Warm radiator air leaves a generator's housing through a wire grille on the front wall. Two upright side plates frame it, 886 mm apart inside; they stand out 40 mm from the wall, and near each end they have a 9 mm hole, 17 mm from the wall and 15 mm from the plate's end. What is missing is the crosspiece that joins them at the top and at the bottom. The wires lie between 35 and 40 mm from the wall. Rain and hands reach the piece, but it carries no load beyond a knock. Two per set make 600 a year.

The crosspiece only holds two plates apart, so thin sheet is enough: 2 mm steel, laser cut, folded and powder coated. It is 886 mm long over its ends and 34 mm deep, which stops 1 mm behind the wires.

Each end is folded up into a 28 mm tab that lies flat against the side plate. A 6.4 mm hole in the tab, 17 mm from the wall and 15 mm from the rail's face, meets the plate's 9 mm hole. It is the pilot for an ST8 tapping screw driven from outside, so no nut has to be held behind the grille.

The piece is the same from left to right. Turned upside down, it serves as the top rail too. Its cut edges are rounded before coating, since hands reach them.

The part in CadQuery (millimetres):

```python
"""Grille rail."""

import cadquery as cq

PILOT = 6.4
SHEET = 2
GRILLE_HALF = 445
GRILLE_OUT = 40
GRILLE_CORNER_SCREW, GRILLE_TAB = (17, 15), 28
WIRE_D = 5

half = GRILLE_HALF - SHEET
width = GRILLE_OUT - WIRE_D - 1

# Folded sheet: bends have the inside radius SHEET
inside = (
    cq.Workplane("XY", origin=(0, 0, SHEET))
    .box(width, 2 * (half - SHEET), GRILLE_TAB - SHEET, centered=(False, True, False))
    .edges("|X and <Z")
    .fillet(SHEET)
)
rail = (
    cq.Workplane("XY")
    .box(width, 2 * half, GRILLE_TAB, centered=(False, True, False))
    .edges("|X and <Z")
    .fillet(2 * SHEET)
    .cut(inside)
)

# Screw holes through both tabs
screws = (
    cq.Workplane("XZ")
    .moveTo(*GRILLE_CORNER_SCREW)
    .circle(PILOT / 2)
    .extrude(half, both=True)
)
rail = rail.cut(screws)

result = rail
```
